Design the movable shelf for a children's cupboard. Each cupboard has three, so 6,000 a year.

It goes in from the front between uprights 464 mm apart and rests on four steel pins, 5 mm in diameter, which stand 10.5 mm out of the uprights. Each has a collar 7 mm across and 1.5 thick against the upright. The pins are 20 and 261 mm behind the uprights' front edges. The back panel's face is at 296, and the closed door is just ahead of the front edges.

It carries 10 kg of folded clothes with no more than 2 mm of sag. Two things will happen: a child drags the clothes out and the shelf must not follow, and a child leans on the front edge with 250 N while the shelf is empty. It must not tip. A parent must be able to lift it out without tools.

Tipping decides where the front edge goes. The shelf starts 12 mm behind the uprights' edges, only 8 mm ahead of the front pins. Its own 17.2 N, acting 133 mm behind those pins, holds it down until 17.2 × 133 / 8 = 286 N. Brought forward to 2 mm behind the uprights' edges, it would tip at about 125 N.

Four notches in the underside drop over the pins. They are 6 mm wide for the 5 mm pin, 12 mm long and 3 deep, so the shelf cannot slide until it is lifted 3 mm. Their round ends are what a router cutter leaves.

The board is 18 mm MDF, 460 × 282 mm, lacquered, with edges eased by 1 mm. That leaves 2 mm at each end, which clears the pins' collars, and 2 mm at the back. Under 10 kg it sags about 0.3 mm, with E = 3,000 MPa.

CAD program (CadQuery, mm):

```python
"""Loose shelf, drawn upside down: its underside is z = 0. y = 0 is at the uprights' front edges."""

import cadquery as cq

WIDTH = 500
BOARD = 18
INSIDE = WIDTH - 2 * BOARD
EASE = 1
GROOVE_FRONT = 296
ROWS = (37, 261)
SHELF_PLAY = 2
SHELF_W = INSIDE - 2 * SHELF_PLAY
LOOSE_FRONT, PIN_ROWS = 12, (20, ROWS[1])  # so little overhang that a child's weight on the front edge can't tip a loose shelf
LOOSE_D = GROOVE_FRONT - SHELF_PLAY - LOOSE_FRONT
NOTCH_W, NOTCH_L, NOTCH_DEEP = 6, 12, 3
ENDS = (-1, 1)
SHELF_NOTCHES = [(s * SHELF_W / 2, y) for s in ENDS for y in PIN_ROWS]

shelf = (
    cq.Workplane("XY", origin=(0, LOOSE_FRONT, -BOARD))
    .box(SHELF_W, LOOSE_D, BOARD, centered=(True, False, False))
    .faces("|Z")
    .edges()
    .fillet(EASE)
)

# the pins lie in these notches, so that the shelf can't be dragged out
notches = (
    cq.Workplane("XY")
    .pushPoints(SHELF_NOTCHES)
    .slot2D(2 * NOTCH_L, NOTCH_W)
    .extrude(-NOTCH_DEEP)
)

result = shelf.cut(notches)
```
